The top and bottom runs of a freezer door's seal. Together with two uprights of the same section they form a closed ring, 650 x 1,513 mm on its centreline, with 45 degree corners.

The seal hangs in a rigid channel on the door. The channel's face is 18 mm wide and stands 11 mm from the cabinet's flat steel front when the door is shut. Its mouth is 3.4 mm wide through a 1.1 mm lip, with a cavity 2.8 mm deep behind. A magnet strip, 9.5 x 2.5 mm, has to ride inside the seal and pull its face on the steel with about 20 N a metre.

Expect the door to bow by some 1.3 mm in the cold. One side sees the chamber at down to -25 °C, the other a room up to 32 °C. The seal is wiped with ethanol and must be replaceable by hand. We use 6,000 a year.

A soft, constant section with closed hollows calls for extrusion, here in TPE, mitred so that the corners can be heat-welded into a ring.

The free height is 12.3 mm. Shut, the door presses it to 11, so it touches even before the magnet pulls. Between base and face sits a bellows with folded walls 0.6 mm thick. It can open or close as the door bows, so the magnet moves the face and not the door.

The magnet's sleeve is 10 x 3 mm inside, loose enough to push the strip through, with 0.6 mm of skin between magnet and steel; more would weaken the pull.

At the back a dart 4.6 mm wide snaps through the 3.4 mm mouth and sits on a 3 mm neck. It stops 0.3 mm short of the channel's floor. The 18 mm base covers the channel's face, leaving no open groove to clean.

The part in OpenSCAD (millimetres):

```openscad
// End gasket, running along z. x = 0 is the edge of the door opening, and +x points away from the opening;
// y = 0 is the cabinet's steel front, and the channel's face lies on y = -11.

$fn = 96;

IN_W = 610;
SEAL = 20;  // from the edge of the door opening to the gasket's middle
SQUEEZE = 1.3;  // it is drawn free, and the shut door presses it from 12.3 to 11 high

function about_seal(half) = concat(
    [for (p = half) [SEAL + p.x, p.y]],
    [for (i = [len(half) - 1 : -1 : 0]) [SEAL - half[i].x, half[i].y]]
);

GASKET = about_seal([[0.7, -14.6], [2.3, -12.1], [1.5, -12.1], [1.5, -11], [9, -11], [9, -10], [5.6, -10], [12, -6.8], [12, -6.1],
                     [5.6, SQUEEZE - 4.2], [5.6, SQUEEZE - 0.6], [5, SQUEEZE]]);
BELLOWS = about_seal([[4.3, -10], [11.3, -6.45], [4.3, SQUEEZE - 4.2]]);
MAGNET = about_seal([[5, SQUEEZE - 3.6], [5, SQUEEZE - 0.6]]);

// One side of a frame round the door opening.
module mitred(length, outline, hollows) {
    reach = 2 * SEAL;  // past the outline's outer edge
    intersection() {
        linear_extrude(height = 2 * length, center = true)
            difference() {
                polygon(outline);
                for (hollow = hollows)
                    polygon(hollow);
            }
        // 45 degree mitres, longer towards +x
        rotate([90, 0, 0])
            linear_extrude(height = 2 * reach, center = true)
                polygon([
                    [0, -length / 2],
                    [reach, -length / 2 - reach],
                    [reach, length / 2 + reach],
                    [0, length / 2]
                ]);
    }
}

mitred(IN_W, GASKET, [BELLOWS, MAGNET]);
```
